Ten wire liners in the base of a robot hand push down on this shelf with up to 41 N each, one of every pair at a time; 50 are needed a year. From the axis of the 78.4 mm round housing, M3 adjusters stand at (x, y) = (-33, 11.1), (-9, 11.1), (15, 11.1), (-15, -11.1) and (33, -11.1), and plain 2 mm liners with a 0.7 mm wire end at (-15, 15.4), (9, 15.4), (33, 15.4), (-33, -15.4) and (15, -15.4). Below lies the top edge of a 2.66 mm web, 70 mm wide along y = 0, with M2.5 threads in a tab at (±5, -13); M3 pillars stand on top at (-35.5, -5.5) and (35.5, 5.5), and 1.2 mm leads must pass in front, before a circuit board at y = -21.3.

A flat plate with holes is enough, laser-cut from 5052-H32 and then drilled and tapped in a jig.

It is a 77.6 mm disc cut to 39 mm deep. That clears the housing by 0.4 mm at the round ends and leaves 1.8 mm before the board for the leads. The thickness of 3.04 mm gives the adjusters six turns of M3 thread.

The worst bending comes when the three rear plain liners are loaded together. They press with 123 N, 14.1 mm from the web's face. Two windows of 14 × 11 mm leave 49.6 mm of width there, so 123 × 14.1 / (49.6 × 3.04² / 6) gives 23 MPa, which this sheet carries easily.

The plain liners sit in 2.3 mm counterbores, 2 mm deep. The wire goes on through a 1.3 mm hole in the last millimetre. Clearance holes take the tab's screws and the pillars'.

The model, in OpenSCAD:

```openscad
// Adjuster shelf.

$fn = 96;
eps = 0.01;

WIRE_WAY = 1.3;
LINER_SEAT = 2.3;
M25_CLEAR = 2.9;
M3_CLEAR = 3.4;
SHEET = 2.66;
TAB_SCREWS = [[-5, -13], [5, -13]];
SHELF_T = 3.04;
SHELF_D = 77.6;
SHELF_W = 39;
SHELF_SEAT = 2;
SHELF_WINDOW = [14, 11, 3];
SHELF_WINDOWS = [[-21, 0], [21, 0]];
PILLAR_AT = [[-35.5, -5.5], [35.5, 5.5]];    // carry the hand while both half shells are off
SERVO_PITCH = 24;
DRUM_R = 9;
DRUM_Z = 7.7;
DRUM_GROOVES = [2.1, 6.4];

// The drums' places along the shelf, in pitches, and the side of the sheet that they are on
SERVO_AT = [
    [-1, 1],     // ring
    [0, 1],      // middle
    [1, 1],      // index
    [-1, -1],    // little
    [1, -1]      // thumb
];

// side: the side of the drum that the wire leaves, and its groove
function liner_at(side, groove) = [
    for (at = SERVO_AT)
        [at[0] * SERVO_PITCH - at[1] * side * DRUM_R,
         at[1] * (SHEET / 2 + DRUM_Z + groove)]
];

// one adjuster tensions a whole loop
ADJUSTER_AT = liner_at(1, DRUM_GROOVES[0]);    // closing wires
SEAT_AT = liner_at(-1, DRUM_GROOVES[1]);       // opening wires

module rounded_rectangle(x, y, r) {
    offset(r = r)
        square([x - 2 * r, y - 2 * r], center = true);
}

module blank() {
    difference() {
        offset(r = 3) offset(delta = -3)
            intersection() {
                circle(d = SHELF_D, $fn = 360);
                square([SHELF_D + 2, SHELF_W], center = true);
            }
        for (at = SHELF_WINDOWS)
            translate(at)
                rounded_rectangle(SHELF_WINDOW[0], SHELF_WINDOW[1], SHELF_WINDOW[2]);
    }
}

module holes(spots, d) {
    for (at = spots)
        translate([at[0], at[1], -eps])
            cylinder(d = d, h = SHELF_T + 2 * eps);
}

// Carries the closing wires' adjusters, the seats of the opening wires' liners and the pillars
module shelf() {
    difference() {
        linear_extrude(SHELF_T) blank();

        holes(ADJUSTER_AT, 3);
        holes(TAB_SCREWS, M25_CLEAR);
        holes(PILLAR_AT, M3_CLEAR);

        holes(SEAT_AT, WIRE_WAY);
        for (at = SEAT_AT)
            translate([at[0], at[1], SHELF_T - SHELF_SEAT])
                cylinder(d = LINER_SEAT, h = SHELF_SEAT + eps);
    }
}

shelf();
```
